Three push rods per helicopter, 60 a year, join servo arms to a swashplate, under the cowl's mast opening, where rain gets in. The two end balls are 151 mm apart; both belong to M6 rod ends, sold with either hand of thread, whose studs reach 36 mm from the ball's centre and are locked with 3 mm nuts. A servo at its peak pushes or pulls with 1.07 kN when its arm is level and with 2.3 kN when the arm stands 55° up, at the end of its travel, and the mechanic must be able to set the length by small steps with the rod in place.

To set the length in place, the rod has a right-hand thread at one end and a left-hand thread at the other. One turn then changes it by 2 mm, with neither ball undone.

That calls for something a spanner can hold, so I saw the rod from 10 mm hexagon bar and need no further shaping. Across the flats, 2 mm of wall remains round each M6 thread, and 2.3 kN on that section is only 39 MPa. Euler's buckling load, about 50 kN, is far higher.

The rod is 101 mm long, so each end stands 25 mm from its ball: 11 mm of stud is engaged and the lock nut fits outside. The holes are tapped 13 mm deep, which leaves 2 mm for shortening at each end. Stainless 303 cuts and taps cleanly and needs no plating inside the threads.

The model, in CadQuery:

```python
"""Servo rod."""

import math
import cadquery as cq

ROD_END_REACH = 25
ROD_AF = 10
SWASH_Z = 1105
STAR_Z = -24
SERVO_Z = 930
PITCH = {6: 1}
ROD_CENTRES = {"Servo rod": SWASH_Z + STAR_Z - SERVO_Z}


def drilled(d, depth):
    """What the holes take out. Threads stand at their major diameter; the tap drill goes three pitches further."""
    r = d / 2 - PITCH[d] / 2
    end = depth + 3 * PITCH[d]
    point = 0.6 * r
    return (
        cq.Workplane("XZ")
        .polyline([(0, -0.5), (d / 2, -0.5), (d / 2, depth), (r, depth), (r, end), (0, end + point)])
        .close()
        .revolve(360, (0, 0, 0), (0, 1, 0))
    )


def make_control_rod(name):
    """Right-hand at the foot and left-hand at the head: turning the rod sets its length."""
    length = ROD_CENTRES[name] - 2 * ROD_END_REACH
    foot = drilled(6, 13)
    head = foot.mirror("XY", (0, 0, length / 2))
    return (
        cq.Workplane("XY")
        .polygon(6, ROD_AF / math.cos(math.pi / 6))
        .extrude(length)
        .cut(foot)
        .cut(head)
    )


result = make_control_rod("Servo rod")
```
